This is the outer skin of a delivery robot's powered lid, the surface that guests see and touch.

Heights are from the floor, x forward from the robot's axis. The lid lies in a recess of the surrounding rim, which at height 878 runs from x -180 to about 89 at the middle of its bowed front, and 155 mm to each side. Its rear corners are clipped, and its walls lean outward by 3 degrees. Over the hinge, 45 mm to each side of the middle, the rim is notched back to x -187; a soft rubber cap, bonded to the skin's back, reaches over this gap to x -181. The rim's top is part of a sphere of radius 1,600 mm that peaks at 908 mm over x -45, and the lid must continue it. Below, the skin joins an inner panel of the same outline, whose edge has a step 3.7 mm wide at height 880.

The hinge axis is at x -201, height 883, so every gram counts against a small motor. Someone may pry upward at the front with 150 N. Yearly need 200; indoors, cleaned with hotel detergents.

Weight and appearance point to a thin shell with a stiff partner. The lid is vacuum formed from 3 mm textured black ABS, so it needs neither paint nor an expensive mould. It is a shallow cap, 28 mm high at the crown, and becomes a closed box once the inner panel is bonded on. That box, not the skin alone, resists prying.

At height 878 its outline keeps 2.5 mm from the rim at front and sides, and 6 mm behind, where the edge swings up and back as the lid opens. Lid and rim lean apart, so these gaps are about 2.5 mm wider at the top. At the hinge notch the gap is 13 mm, most of it under the rubber cap.

The back edge stands at x -174 at height 878, and in its swing passes the rim's rounded edge beside the notch by 1.8 mm. At x -175 it would pass by only 0.8 mm, less than two formed parts can vary together. The panel swings just as close and its step must fit the skin, so its designer is asked to move its back edge 1 mm forward as well, from x -175 to -174; the rim stays as it is. The sides lean in by 3 degrees, which releases the part from its form. A 4 mm radius softens the edge at the crown, and the top lies on the rim's sphere.

The lower edge is trimmed level at 880.1 mm. It stands in the panel's step with 0.1 mm for adhesive below and 0.5 to 0.6 mm of play on its inner side, because formed walls vary in thickness.

The part in build123d (millimetres):

```python
"""Lid."""

import math
from functools import cache
from build123d import *

WALL = 3  # formed and printed covers
BOND = 0.1  # glue line
FAR = 400  # reaches through the whole robot
DOME_X, DOME_TOP, DOME_R = -45, 908, 1600  # the crown of lid, rim and head
TOP_DRAFT, TOP_EDGE = 3, 4
LID_HALF = [(99, 0, 650), (69, 151, 22), (-136, 153, 20), (-174, 102, 26)]  # the back edge swings past the rim with 1.8 to spare
LID_LOW = 878
LID_PANEL_T = 4
REBATE = 2


def tan(degrees):
    return math.tan(math.radians(degrees))


def whole(half):
    """The corners of an outline that is symmetric about its u axis."""
    return half + [(u, -v, r) for u, v, r in reversed(half) if v]


def outline(corners, inset=0):
    """A face with rounded corners, given anticlockwise; inset draws a convex one in all round."""
    points = [Vector(u, v) for u, v, _ in corners]
    edges, tips = [], []
    for k, (point, (_, _, radius)) in enumerate(zip(points, corners)):
        come, go = (point - points[k - 1]).normalized(), (points[(k + 1) % len(points)] - point).normalized()
        half = math.acos(come.dot(go)) / 2
        point = point + Vector(0, 0, 1).cross(come + go).normalized() * inset / math.cos(half)
        radius = max(radius - inset, 0.5) if radius else 0
        tips.append((point - come * radius * math.tan(half), point + go * radius * math.tan(half)))
        if radius:
            edges.append(Edge.make_tangent_arc(tips[-1][0], come, tips[-1][1]))
    edges += [Edge.make_line(a[1], b[0]) for a, b in zip(tips, tips[1:] + tips[:1])]
    return Face(Wire(edges))


def level(face, z):
    return Pos(0, 0, z) * face


def zone(x=(-FAR, FAR), y=(-FAR, FAR), z=(0, 1000)):
    return Solid.make_box(x[1] - x[0], y[1] - y[0], z[1] - z[0], Plane((x[0], y[0], z[0])))


@cache
def dome(inset=0):
    """All that lies under the crown."""
    with BuildPart() as form:
        with Locations((DOME_X, 0, DOME_TOP - DOME_R)):
            Sphere(DOME_R - inset, rotation=(90, 0, 0))
        add(zone(), mode=Mode.INTERSECT)
    return form.part


def drafted(corners, inset, low, datum, draft):
    """An outline that holds at height datum, from low up past the crown; it narrows upward by draft."""
    with BuildPart() as form:
        loft([level(outline(corners, inset + (z - datum) * tan(draft)), z) for z in (low, DOME_TOP + 2)], ruled=True)
    return form.part


def crown_edges(part):
    return part.faces().filter_by(GeomType.SPHERE).edges()


def lid_form(inset, low):
    with BuildPart() as form:
        add(drafted(whole(LID_HALF), inset, low, LID_LOW, TOP_DRAFT))
        add(dome(inset), mode=Mode.INTERSECT)
        fillet(crown_edges(form.part), TOP_EDGE - inset)
    return form.part


with BuildPart() as lid:
    add(lid_form(0, LID_LOW + LID_PANEL_T - REBATE + BOND))
    add(lid_form(WALL, LID_LOW - 8), mode=Mode.SUBTRACT)

result = lid.part
```
